A tube block is swung down onto a shaker's plate and snaps under two fixed studs. Heights are from the plate's top; distances are from the stud's axis.
- The plate is aluminium, 8 mm thick, with M3 threads right through, 11 mm apart.
- One sprung nose on the block serves both studs. Latched, its upper face starts 3.5 mm behind the axis at height 4.9 and rises rearward at 32°.
- Released, the nose's edge stands 5.7 mm behind the axis.
- On the way down the nose must ride over the stud by itself. Its lowest corner leads, and passes height 8.5 mm about 4.1 mm behind the axis.
- The nose presses on each stud with about 60 N, square to its face, and must pull the block down without play.
- Spills, ethanol, 0 to 105 °C.
- 4,000 a year.

This is a round part with a wedge on its head, so it is turned from 303 stainless, which resists the spills.

The underside of the head slopes at 32°, like the nose, from a 4.5 mm neck out to 9.6 mm. The nose can slide farther in until all play is gone. At 4.8 mm radius the head holds the latched nose and clears the released one by 0.9 mm. Above, a cone that stands at about 70° to the plate pushes the nose back as the block comes down.

The 60 N act off the axis and tip the stud with about 0.4 N m. The 2.3 mm thread relief would be overstressed by that alone, so the neck's shoulder must stay clamped. Tightening to 0.5 N m gives about 830 N, enough to keep it closed. A slot 1.5 mm wide takes the driver, and thread locker secures the 7 mm shank.

The part in CadQuery (millimetres):

```python
"""Latch stud."""

import cadquery as cq

STUD_THREAD = 7
STUD_RELIEF = (2.3, 1.3)
STUD_SLOT = (1.5, 1.2)
STUD_HEAD = [(2.25, 0), (2.25, 4.1), (4.8, 5.7), (4.8, 5.9), (3.8, 8.5)]  # neck, 32 degree undercut, 70 degree lead-in

top = STUD_HEAD[-1][1]
result = (
    cq.Workplane("XZ")
    .polyline([
        (0, -STUD_THREAD), (1.1, -STUD_THREAD), (1.5, 0.4 - STUD_THREAD), (1.5, -STUD_RELIEF[1]), (STUD_RELIEF[0] / 2, -STUD_RELIEF[1]),
        (STUD_RELIEF[0] / 2, 0), *STUD_HEAD, (0, top),
    ])
    .close()
    .revolve(360, (0, 0), (0, 1))
    .copyWorkplane(cq.Workplane("XY", origin=(0, 0, top)))
    .rect(10, STUD_SLOT[0])
    .cutBlind(-STUD_SLOT[1])
)
```
